This small belt wheel turns the spool shaft of a robot's extension. It passes its torque to a notched disc below it.

- Belt: 3 mm pitch (3GT), 6 wide, 192 long, from a 32-tooth pulley at 54.1 centres. The extension should turn 32:24 faster than that pulley.
- Peak torque 1.2 N m, both ways; 1160 rpm.
- Disc: its top is z = 0. Two opposite notches are free for this part, each 8 wide and 4 deep, starting 5.7 from the axis and open outward. Screw heads fill the two notches between them.
- Above, a bearing's inner ring at z = 10.7. A 2 mm spacer, 11 across, goes between.
- Shaft: hexagon, 6.92 across flats, passing through.
- Indoors, up to 40 °C. Make 4 a year.

Twenty-four teeth leave a track only 22.2 across, with 24.4 flanges, so there is little room for fasteners. Two dogs on the underside drive the disc instead, and the belt wheel simply drops into place.

Each dog is 7.8 wide in its 8 notch and reaches from 5.9 to 11.5 from the axis. It is 3.6 long in a notch 4 deep, so the pulley sits on the disc's face and not on the dogs' ends. At a mean radius of 8.7, 1.2 N m puts about 70 N on each dog, or about 6 MPa on the straight part of its flank. Solid PLA takes that.

The wheel is 10 high, and a recess 1.5 deep in its top takes part of the spacer. The stack then ends 0.2 short of the bearing. It is printed with the dogs up, and the recess below gets a little support.

The part in CadQuery (millimetres):

```python
"""Spool pulley."""

import math
import cadquery as cq

LEAD_IN = 0.7
PRINTED_HEX = 7.2
SPACER_D = 11
HUB_BOLT_ANGLE = 75
DISC_D = 32
NOTCH_W = 8
NOTCH_R = 5.7
DOG_H, DOG_R = 3.6, 11.5
SPOOL_PULLEY_RECESS = 1.5  # for its spacer
GT3 = dict(pitch=3, over_tips=0.381, groove_d=2, groove_depth=1.2)
TRACK = 7
PULLEY_FLANGE = 1.5
FLANGE_RIM = 0.7
PULLEY_W = TRACK + 2 * PULLEY_FLANGE
SPOOL_PULLEY = dict(teeth=24, belt=GT3, flange_d=24.4)


def turned(*points):
    """A half section through the z axis, from (radius, z) points, revolved."""
    return cq.Workplane("XZ").polyline(points).close().revolve(360, (0, 0, 0), (0, 1, 0))


def hex_bore(across_flats, z0, z1):
    """A hexagon bore with a lead-in at each end."""
    across_corners = across_flats / math.cos(math.pi / 6)
    bore = cq.Workplane("XY", origin=(0, 0, z0)).polygon(6, across_corners).extrude(z1 - z0)
    mouth = across_flats / 2 + LEAD_IN
    for z, way in ((z0, 1), (z1, -1)):
        bore = bore.union(turned((0, z), (mouth, z), (mouth - 1, z + way), (0, z + way)))
    return bore


def hole(at, d, z0, z1):
    """A round hole along z."""
    return cq.Workplane("XY", origin=(*at, min(z0, z1))).circle(d / 2).extrude(abs(z1 - z0))


def tip_r(pulley):
    return pulley["teeth"] * pulley["belt"]["pitch"] / (2 * math.pi) - pulley["belt"]["over_tips"]


def track(pulley, z):
    """The (radius, z) outline of a pulley from z up: flange, toothed track, flange."""
    tip, rim = tip_r(pulley), pulley["flange_d"] / 2
    low, high = z + PULLEY_FLANGE, z + PULLEY_FLANGE + TRACK
    return [(rim, z), (rim, z + FLANGE_RIM), (tip, low), (tip, high), (rim, z + PULLEY_W - FLANGE_RIM), (rim, z + PULLEY_W)]


def belt_grooves(pulley, z, width=TRACK):
    """The grooves of a toothed track that begins at z."""
    belt, teeth = pulley["belt"], pulley["teeth"]
    return (
        cq.Workplane("XY", origin=(0, 0, z))
        .polarArray(tip_r(pulley) - belt["groove_depth"] + belt["groove_d"] / 2, 180 / teeth, 360, teeth)
        .circle(belt["groove_d"] / 2)
        .extrude(width)
    )


dog = (
    cq.Workplane("XY")
    .box(DISC_D / 2, NOTCH_W - 0.2, DOG_H, centered=(False, True, False))
    .edges("|Z")
    .fillet(1.5)
    .translate((NOTCH_R + 0.2, 0, -DOG_H))
    .intersect(cq.Workplane("XY").circle(DOG_R).extrude(-DOG_H))
)

part = turned((0, 0), *track(SPOOL_PULLEY, 0), (0, PULLEY_W))
for angle in (90 - HUB_BOLT_ANGLE, 270 - HUB_BOLT_ANGLE):
    part = part.union(dog.rotate((0, 0, 0), (0, 0, 1), angle))

result = (
    part.cut(hex_bore(PRINTED_HEX, 0, PULLEY_W - SPOOL_PULLEY_RECESS))
    .cut(hole((0, 0), SPACER_D + 0.5, PULLEY_W - SPOOL_PULLEY_RECESS, PULLEY_W))
    .cut(belt_grooves(SPOOL_PULLEY, PULLEY_FLANGE))
)
```
